- The nut of a band tensioner on a hand exoskeleton: it climbs an M4 x 0.7 thumbscrew of anodised aluminium, through 8 mm of travel.
- It is fixed in a nylon crosspiece 2.5 mm thick with a 6.5 mm bore, entered from below, where a 0.3 mm lead-in widens its mouth to 7.1 mm. It must neither turn in it nor pull up through it.
- Above the crosspiece it holds both ends of a rubber band, one on the other. Each end is 1 mm thick with a 5.5 mm round eye, pushed on by hand.
- The band presses the crosspiece down with up to 14 N.
- Adjusted for every wearer.
- Yearly need: 50.

A thread cut in the crosspiece itself would have 2.5 mm, under four turns, in nylon that is adjusted for every wearer. A brass bush 6.5 mm long gives nine turns, and brass runs well on anodised aluminium. All its features are round, so it is turned complete from bar.

From below upward it has four steps. A flange of 8.5 x 1 mm carries the 14 N at 0.8 MPa on the nylon round the bore's 7.1 mm mouth. A knurled seat of 6.55 mm presses into the 6.5 mm bore and keeps the bush from turning. A neck, 5.6 mm in diameter and 2.2 mm long, takes the two 1 mm eyes with 0.2 mm to spare. A 6.4 mm lip closes it.

An eye has to stretch by 16 percent to pass the lip, which rubber does under the thumb, and it then stays on. The neck still leaves 0.8 mm of wall outside the thread.

The part in OpenSCAD (millimetres):

```openscad
// Bush. The thumbscrew's nut; both ends of the band hook on its neck.

$fn = 96;

LEAD_IN = 0.3;
BRIDGE_T = 2.5;
BUSH_D = 6.5;
BUSH_PRESS = 0.05;
BUSH_L = 5.5;
BUSH_FLANGE_D = 8.5;
BUSH_FLANGE_T = 1;
BUSH_NECK_D = 5.6;  // the band's eyes snap in under the lip
BUSH_NECK_L = 2.2;
BUSH_LIP_D = 6.4;
THREAD_D = 4;

module bush_profile() {
    r = (BUSH_D + BUSH_PRESS) / 2;
    bore = THREAD_D / 2;
    neck = BUSH_NECK_D / 2;
    lip = BUSH_LIP_D / 2;
    under = BRIDGE_T + BUSH_NECK_L;

    polygon([
        [bore, -BUSH_FLANGE_T],
        [BUSH_FLANGE_D / 2, -BUSH_FLANGE_T],
        [BUSH_FLANGE_D / 2, 0],
        [r, 0],
        [r, BRIDGE_T - LEAD_IN],
        [lip, BRIDGE_T],
        [neck, BRIDGE_T],
        [neck, under],
        [lip, under],
        [lip, BUSH_L - LEAD_IN],
        [lip - LEAD_IN, BUSH_L],
        [bore, BUSH_L]
    ]);
}

rotate_extrude()
    bush_profile();
```
